Design the gear on the motor that swings a robot's base. The motor shaft is 24 mm in diameter and ends 24 mm beyond its shoulder, with an 8 x 7 key and an M8 thread in its end for a screw with a 34 mm washer. The gear drives a 54-tooth wheel of module 2 at 102 mm centres; the wheel's face lies 14 to 32 mm beyond the shoulder. Milled seats may let the centres close by 0.145 mm, and the wheel's teeth are already thinned by 0.07 mm. Peak torque is 18 N m, speed about 4,000 rpm, in an oil bath. The gear goes in with the motor through a 110 mm bore, and the room ends 37 mm beyond the shoulder. Yearly need: 1,000.

Module and centres give 2 x 102 / 2 - 54 = 48 teeth and a tip diameter of 100 mm, which passes the 110 mm bore. At 4,000 rpm the pitch line runs at 20 m/s, so accuracy matters more than strength: 18 N m is only 375 N at the teeth. The gear is turned and hobbed from 16MnCr5, case-hardened and finish-ground.

The 18 mm face covers the wheel's and overhangs the shaft's end by 8 mm. A hub 44 mm in diameter reaches back to the shoulder. The front has a recess of 36 mm for the washer, whose seat lies 24.5 mm from the shoulder, 0.5 mm past the shaft's end. The screw therefore clamps the gear and not the shaft.

An 8 x 7 key stands 3.0 mm out of a 4.0 mm keyseat. In a keyway of just that depth it may touch the top and push the gear off centre. The keyway therefore has the standard depth of 3.3 mm, which is 27.3 mm from the far side of the bore and leaves 0.3 mm above the key.

Teeth are thinned by 0.07 mm, so the pair has 0.14 mm of play. If the centres close by 0.145 mm, that takes 2 x 0.145 x tan 20° = 0.106 mm and leaves 0.03.

The part in build123d (millimetres):

```python
"""J1 pinion, the gear on the base motor.

z runs out along the shaft from the motor's mounting face; the shaft's shoulder lies at z = 6.
"""

import math
from collections import namedtuple
from build123d import *

BACKLASH = 0.015
Turned = namedtuple("Turned", "outer inner ramps", defaults=[(), (0, 0)])  # level, diameter, level, diameter ... level; the length of a seal's ramp at each end
Teeth = namedtuple("Teeth", "module count start end backlash", defaults=[BACKLASH])
Key = namedtuple("Key", "shaft width height start end")
Motor = namedtuple("Motor", "side flange pilot pilot_h circle hole shaft shoulder shaft_end key end_screw stator brake socket")
Angled = namedtuple("Angled", "plug flange shell height mouth")
PITCH = {2.5: 0.45, 3: 0.5, 4: 0.7, 5: 0.8, 6: 1, 8: 1.25, 9: 0.5, 10: 1.5, 12: 1.75, 14: 1, 16: 2, 20: 1.5, 25: 1.5}
LEAD_IN = 0.4
O_RING_MOUTH = 30
MOUTHS = {45: LEAD_IN, O_RING_MOUTH: 1.2}  # how far a lead-in of each angle opens its bore
RAMP = 1 / 3  # the slope that lifts a seal's lip onto its land, DIN 3760
DRILL_POINT, JIG_DRILL_POINT, JIG_KINDS = 140, 118, ("pilot", "jig", "port", "gauge")
PILOT_BACKLASH = 0.07  # off each gear of a pair that a milled pilot centres: play and run-out close the centres by 0.145 at most, which leaves 0.03 of the mesh's 0.14


def polar(radius, angle, centre=(0, 0)):
    return centre[0] + radius * math.cos(math.radians(angle)), centre[1] + radius * math.sin(math.radians(angle))


def box(u0, u1, v0, v1, radius=0):
    return [(u0, v0, radius), (u1, v0, radius), (u1, v1, radius), (u0, v1, radius)]


def way_of(start, end):
    return 1 if end > start else -1


LARGE_MOTOR = Motor(130, 12, 110, 5, 145, 9, 24, 6, 30, Key(24, 8, 7, 8, 28), 8, 140, 46, Angled("M23 6", 28, 25, 15.5, 26))
J1_PINION = Teeth(2, 48, 20, 38, PILOT_BACKLASH)
J1_PINION_BLANK = Turned((6, 44, 20, 100, 38), (6, 24, 30.5, 36, 38))
KEYWAY_DEPTH = 3.3  # in the gear, DIN 6885 for an 8 x 7 key: 0.3 more than the key stands out of its shaft


def spot(axis, u, v, level):
    return Vector({"x": (level, u, v), "y": (u, level, v), "z": (u, v, level)}[axis])


def across(axis, level):
    return {"x": Plane.YZ.offset(level), "y": Plane.XZ.offset(-level), "z": Plane.XY.offset(level)}[axis]


def along(axis, at=(0, 0), level=0, turn=0, way=1):
    """Places a piece with its z along an axis."""
    return Plane(spot(axis, *at, level), spot(axis, *polar(1, turn), 0), spot(axis, 0, 0, way)).location


def outline(corners, plane=Plane.XY):
    """A sketch through corners (u, v, radius)."""
    with BuildSketch(plane) as sketch:
        Polygon(*[corner[:2] for corner in corners], align=None)
        for u, v, radius in corners:
            if radius:
                fillet(sketch.vertices().sort_by_distance((u, v, 0))[0], radius)
    return sketch.sketch


def prism(axis, corners, start, end, draft=0, edge=0):
    """An outline drawn from start to end; it narrows by the draft, and its far edge may be rounded."""
    way = spot(axis, 0, 0, way_of(start, end))
    face = outline(corners, across(axis, start)).face()
    with BuildPart() as solid:
        extrude(face if face.normal_at().dot(way) > 0 else -face, abs(end - start), taper=draft)
        if edge:
            fillet(solid.faces().sort_by(Axis((0, 0, 0), way))[-1].edges(), edge)
    return solid.part


def revolved(corners, axis="z", at=(0, 0)):
    """A round solid from corners (radius, level, corner radius)."""
    with BuildPart() as solid:
        revolve(outline(corners, Plane.XZ), Axis.Z)
    return along(axis, at) * solid.part


def contour(steps, outside=1, ramps=(0, 0)):
    """Points (radius, level) of a stepped diameter, with a lead-in at each edge that stands out; a ramp takes the place of the lead-in on a seal's land."""
    levels, radii, points = steps[::2], [d / 2 for d in steps[1::2]], []
    lands = {(0, 1): ramps[0], (radii.index(max(radii)), -1): ramps[1]}
    for k, r in enumerate(radii):
        for level, way, beside in ((levels[k], 1, k - 1), (levels[k + 1], -1, k + 1)):
            step, ramp = outside * (r - radii[beside]) if 0 <= beside < len(radii) else r, lands.get((k, way))
            edge = RAMP * ramp if ramp else min(LEAD_IN, step) if r and step > 0.15 else 0
            points += [(r - outside * edge, level), (r, level + way * (ramp or edge))][::way] if edge else [(r, level)]
    return [p for p, q in zip(points, [(-1, 0)] + points) if math.dist(p, q) > 1e-6]


def turned(shape):
    inner = contour(shape.inner, -1) if shape.inner else [(0, shape.outer[0]), (0, shape.outer[-1])]
    return revolved([(*point, 0) for point in contour(shape.outer, 1, shape.ramps) + inner[::-1]])


def drilled_depth(cut):
    """Diameter and depth of the drilled hole under a thread or a reamed hole."""
    depth = abs(cut.end - cut.start)
    if cut.kind in ("ream", "gauge"):
        return round(cut.d - (0.2 if cut.d < 13 else 0.5), 1), depth + (cut.kind == "ream")
    if cut.kind in ("drill", "pilot"):
        return cut.d, depth
    return round(cut.d - PITCH[cut.d] + 0.01, 1), depth + (0 if cut.kind == "port" else 2 * PITCH[cut.d])


def thread_depth(cut):
    depth = abs(cut.end - cut.start)
    return min(depth - 2, 14) if cut.kind == "port" else depth


def hole(cut):
    """One hole of a round feature, from its mouth at z = 0 along +z."""
    r, depth = cut.d / 2, thread_depth(cut)
    if cut.kind in ("bore", "seat"):
        side = [(r + MOUTHS[cut.mouth], 0), (r, MOUTHS[cut.mouth] / math.tan(math.radians(cut.mouth))), (r, depth), (0, depth)]
    elif cut.kind in ("spot", "groove"):
        side = [(r, 0), (r, depth), (0, depth)]
    else:
        core, deep = drilled_depth(cut)
        side = [(r, 0), (r, depth), (core / 2, depth)][: 1 if core == cut.d else 3]
        side += [(core / 2, deep), (0, deep + core / 2 / math.tan(math.radians((JIG_DRILL_POINT if cut.kind in JIG_KINDS else DRILL_POINT) / 2)))]
    return revolved([(0, 0, 0)] + [(*point, 0) for point in dict.fromkeys(side)])


def machine(cuts):
    """Takes the features out of the part that is being built."""
    flats = [prism(cut.axis, cut.points, cut.start, cut.end) for cut in cuts if cut.kind in ("face", "pocket")]
    rounds = [(cut, hole(cut)) for cut in cuts if cut.kind not in ("face", "pocket")]
    holes = [along(cut.axis, at, cut.start, way=way_of(cut.start, cut.end)) * one for cut, one in rounds for at in cut.points]
    for group in filter(None, [*flats, holes]):
        add(group, mode=Mode.SUBTRACT)


def flank(module, count, backlash):
    """Radius and half angle of an involute tooth at its root, the foot of its flank, mid-flank and tip."""
    pitch = module * count / 2
    base, root, tip = pitch * math.cos(math.radians(20)), pitch - 1.25 * module, pitch + module

    def involute(r):
        angle = math.acos(min(base / r, 1))
        return math.tan(angle) - angle

    foot = max(base, root + 0.25 * module)
    return [(r, math.degrees((math.pi * module / 2 - backlash) / (2 * pitch) + involute(pitch) - involute(r))) for r in (root, foot, (foot + tip) / 2, tip)]


def cut_teeth(teeth):
    """Takes the tooth gaps out of the blank that is being built; one gap lies on +x."""
    side = [polar(r, 180 / teeth.count - half) for r, half in flank(teeth.module, teeth.count, teeth.backlash)]
    other = [(u, -v) for u, v in side]
    with BuildSketch() as gap:
        with BuildLine():
            Polyline(other[1], other[0], side[0], side[1])
            ThreePointArc(*side[1:])
            Polyline(side[3], (side[3][0] + 1, side[3][1]), (other[3][0] + 1, other[3][1]), other[3])
            ThreePointArc(*other[1:])
        make_face()
    with BuildSketch(Plane.XY.offset(teeth.start)) as gaps:
        with PolarLocations(0, teeth.count):
            add(gap.sketch)
    extrude(gaps.sketch, teeth.end - teeth.start, dir=(0, 0, 1), mode=Mode.SUBTRACT)


def key_floor(key):
    return key.shaft / 2 - round(0.6 * key.height, 1)


def keyway_top(key):
    return key.shaft / 2 + KEYWAY_DEPTH


def key_solid(key, height=None):
    """A round-ended parallel key (DIN 6885 A) on the +x side of its shaft."""
    with BuildPart() as solid:
        with BuildSketch(Plane.YZ.offset(key_floor(key))):
            with Locations((0, (key.start + key.end) / 2)):
                SlotOverall(key.end - key.start, key.width, rotation=90)
        extrude(amount=height or key.height)
    return solid.part


def cut_keyway(key, start, end):
    add(prism("z", box(0, keyway_top(key), -key.width / 2, key.width / 2), start, end), mode=Mode.SUBTRACT)


shape = J1_PINION_BLANK
cuts = ()
teeth = J1_PINION
keyseats = ()
keyway = LARGE_MOTOR.key

with BuildPart() as piece:
    add(turned(shape))
    machine(cuts)
    for key in keyseats:
        add(key_solid(key), mode=Mode.SUBTRACT)
    if keyway:
        cut_keyway(keyway, shape.inner[0], shape.inner[2])
    if teeth:
        cut_teeth(teeth)

result = piece.part
```
